This part closes the underside of a lift boom's tail and ties its four upright cheek plates together. Datum is the boom's centreline and the line of the lift cylinders' head pins. The cheeks are 19 mm thick; on each side two of them stand 202 mm apart, centred 270 mm out, with lower edges level from 491 mm ahead of the pins to 139 mm behind. Between each two, a 190 mm cylinder slants up to its pin, which lies 135 mm above those edges, at 35° with the boom down. The axle's nose lies under the centreline, 32 mm below the edges at 60 mm behind the pins and 22 mm at 120 mm. Bending at the pins reaches 143 kNm over bumps, with the boom about 260 mm deep. Thirty are needed a year, for outdoor use.

One flat plate can join all four cheeks if the cylinders pass through it. It is laser-cut from 15.9 mm S355, welded on and painted with the boom.

Two slots, 194 mm wide, run in from the front edge and end at the pins' line. They clear the 190 mm barrels by 2 mm a side and stop 4 mm short of the cheeks' faces. Being open in front, they leave room for the long slanted cut that a cylinder makes at 35°.

At the slots' ends 452 mm of the plate's 840 mm width remain. If they took the whole compression, 143 kNm/0.26 m = 550 kN, they would see about 77 MPa. The sides stand 10 to 30 mm outside the outer cheeks, for a weld there.

The rear edge has a notch 60 mm deep over the axle's nose. Without it the gap would be 6 mm; with it, 16 mm.

CAD program (CadQuery, mm):

```python
"""Boom belly.

X = 0 is the boom's centreline; Y runs rearward, with the head pins' line at Y = 3080; Z runs up from the plate's underside.
"""

import cadquery as cq

T16 = 15.88
ARM_X, CHEEK_GAP = 270, 202  # each of the boom's two arms is a pair of cheeks
BELLY_X = 420
BELLY_Y = (2600, 3200)

(y0, y1), inner, outer = BELLY_Y, ARM_X - CHEEK_GAP / 2 + 4, ARM_X + CHEEK_GAP / 2 - 4
half = [
    (inner, y0), (inner, y1 - 120), (outer, y1 - 120), (outer, y0), (BELLY_X - 20, y0), (BELLY_X, y0 + 150),
    (BELLY_X, y1), (90, y1), (60, y1 - 60),
]

# the cylinders pass through its two slots, and the axle's nose lies under its notch
result = (
    cq.Workplane("XY")
    .polyline(half + [(-x, y) for x, y in half[::-1]])
    .close()
    .extrude(T16)
    .edges("|Z")
    .filter(lambda e: abs(e.Center().y - (y1 - 120)) < 0.1)
    .fillet(40)
    .edges("|Z")
    .filter(lambda e: abs(e.Center().y - (y1 - 60)) < 0.1)
    .fillet(30)
    .edges("|Z and >Y")
    .fillet(10)
)
```
